- Throws the light from the back of a UV-C tube outward. 900 a year.
- The tube is 26 mm in diameter and 437 mm long, and lies upright in a pocket of a round aluminium mast of 84 mm radius.
- Datum: the mast's axis and the tube's mid-length. The pocket's floor is 46.5 mm from the axis and 34 mm wide; its sides open to 80 mm at the mast's surface.
- The tube's axis is 69 mm from the mast's.
- Two lamp holders stand on the reflector. Each has two M3 screws into the mast, 20 mm apart, 235 mm above or below the middle.
- Each holder's lead enters the mast 9 mm beside the middle line, 224 mm above or below the datum.
- Nothing may stand out of the mast's circle. Hands reach in to change tubes.

Aluminium is one of the few metals that reflect 253.7 nm light well, so this is bright 1050 sheet, polished after forming. It carries nothing, so 0.5 mm is enough.

The section is a tray: a 32.4 mm floor that lies in the 34 mm pocket, and two sides that open to 71.6 mm over their hems. Its tips lie 79 mm from the mast's axis, inside the 84 mm circle, so the mast can still slide through a close opening.

A 0.5 mm edge would cut a hand, so both long edges are folded back in open hems with a 3 mm leg. These also stiffen the sheet over its 486 mm. The two short ends have no hem: each side ends there in a 0.5 mm edge 31 mm long, 2 mm past the holder, where a finger can meet it. Left raw, it would cut too, so both ends are deburred to a full round of 0.25 mm radius, corners included. This is done on the flat blank, before the hems are folded, while the whole end is in reach.

The sheet's 486 mm just covers the holders' screws. Four 3.4 mm holes let those screws clamp the reflector, so it needs no fixings of its own. Two 4 mm holes pass the leads.

The part in build123d (millimetres):

```python
"""Mast reflector."""

import math
from functools import cache
from build123d import *

CLEAR = {3: 3.4, 4: 4.5, 5: 5.5, 6: 6.6}
TUBE_L = 437
HOLDER_T = 10
HOLDER_FOOT = 12
HOLDER_HOLES = 20
HOLDER_GAP, MIRROR_T, LEAD_HOLE, LEAD_X = TUBE_L + 0.6, 0.5, 4, 9
MIRROR_HEM = 3  # the reflectors' long edges are folded back, where hands change the tubes
POCKET_FLOOR = 46.5
POCKET_HALF = 17
MAST_MIRROR = [(35, -71), (POCKET_HALF - 0.8, -POCKET_FLOOR), (0.8 - POCKET_HALF, -POCKET_FLOOR), (-35, -71)]
MAST_MIRROR_L = 486  # both ends are deburred to a full round of 0.25 radius, by a note on the drawing
OUT = Rot(90, 0, 0)
HERE = Location()
UNDER = (Align.CENTER, Align.CENTER, Align.MAX)


def at(bearing, r=0.0, z=0.0, side=0.0):
    """A place at that bearing, radius and height; its -y looks outward."""
    return Rot(0, 0, bearing) * Pos(side, -r, z)


def grid(length, width=0.0, z=0.0):
    return [Pos(x, y, z) for x in sorted({-length / 2, length / 2}) for y in sorted({-width / 2, width / 2})]


def on(*levels):
    """Every place of the last list on every place of the lists before it."""
    places = [HERE]
    for level in levels:
        places = [a * b for a in places for b in (level if isinstance(level, list) else [level])]
    return places


def rounded(corners):
    """A sketch through corners (x, y) or (x, y, fillet)."""
    area = sum(a[0] * b[1] - b[0] * a[1] for a, b in zip(corners, corners[1:] + corners[:1]))
    with BuildSketch() as sketch:
        Polygon(*[c[:2] for c in corners[::1 if area > 0 else -1]], align=None)
        for corner in corners:
            if len(corner) > 2 and corner[2] > 0:
                fillet(sketch.vertices().sort_by_distance(corner[:2])[0], corner[2])
    return sketch.sketch


def turn_at(line, k):
    """Degrees by which a line of corners turns left at corner k."""
    (ax, ay), (bx, by), (cx, cy) = (c[:2] for c in line[k - 1:k + 2])
    return (math.degrees(math.atan2(cy - by, cx - bx) - math.atan2(by - ay, bx - ax)) + 180) % 360 - 180


def beside(line, t, level=False):
    """The line that runs t to the left of a line of corners; level keeps its ends at their heights."""
    ways = [(Vector(*b[:2]) - Vector(*a[:2])).normalized() for a, b in zip(line, line[1:])]
    out = []
    for k, corner in enumerate(line):
        a, b = ways[max(k - 1, 0)], ways[min(k, len(ways) - 1)]
        shift = Vector(-a.Y - b.Y, a.X + b.X) * (t / (1 + a.dot(b)))
        if level and k in (0, len(ways)) and abs(a.Y) > 1e-6:
            shift = Vector(-t / a.Y, 0)
        radius = corner[2] - math.copysign(t, turn_at(line, k)) if len(corner) > 2 else 0
        out.append((corner[0] + shift.X, corner[1] + shift.Y, radius))
    return out


def strip(line, t):
    """The section of a bent sheet to the left of a line; inside radius t."""
    bent = [line[0], *((*line[k], 2 * t if turn_at(line, k) > 0 else t) for k in range(1, len(line) - 1)), line[-1]]
    return rounded(bent + beside(bent, t)[::-1])


def hemmed(line, t, leg):
    """A strip whose two edges are folded back to the right of its line, in open hems of inside radius t that end where the line does."""
    ends = [(Vector(*tip), (Vector(*tip) - Vector(*root)).normalized()) for tip, root in (line[:2], line[:-3:-1])]
    starts = [tip - out * 2 * t for tip, out in ends]
    with BuildSketch() as section:
        add(strip([tuple(starts[0])[:2], *line[1:-1], tuple(starts[1])[:2]], t))
        for start, (_, out), side in zip(starts, ends, (1, -1)):
            back = Vector(-out.Y, out.X) * side
            with BuildLine():
                for r in (t, 2 * t):
                    ThreePointArc(start + back * (t - r), start + back * t + out * r, start + back * (t + r))
                Line(start, start - back * t)
                Polyline(start + back * 2 * t, start + back * 2 * t - out * leg, start + back * 3 * t - out * leg, start + back * 3 * t)
            make_face()
    return section.sketch


def bore(places, d, depth):
    """Holes that go in along -z of each place."""
    with Locations(*on(places, Pos(0, 0, 1))):
        Cylinder(d / 2, depth + 1, align=UNDER, mode=Mode.SUBTRACT)


HOLDERS = [Pos(0, 0, HOLDER_GAP / 2), Pos(0, 0, -HOLDER_GAP / 2) * Rot(0, 180, 0)]
HOLDER_BOLTS = on(Pos(0, 0, HOLDER_T + HOLDER_FOOT / 2), grid(HOLDER_HOLES), OUT)
LAMP_BOLTS = on(HOLDERS, HOLDER_BOLTS)
LAMP_LEADS = [Pos(LEAD_X, 0, s * (HOLDER_GAP + HOLDER_T) / 2) * OUT for s in (1, -1)]


@cache
def make_mast_reflector():
    with BuildPart() as reflector:
        extrude(hemmed(MAST_MIRROR, MIRROR_T, MIRROR_HEM), amount=MAST_MIRROR_L / 2, both=True)
        seat = at(0, POCKET_FLOOR + MIRROR_T)
        bore(on(seat, LAMP_BOLTS), CLEAR[3], 1)
        bore(on(seat, LAMP_LEADS), LEAD_HOLE, 1)
    return reflector.part


result = make_mast_reflector()
```
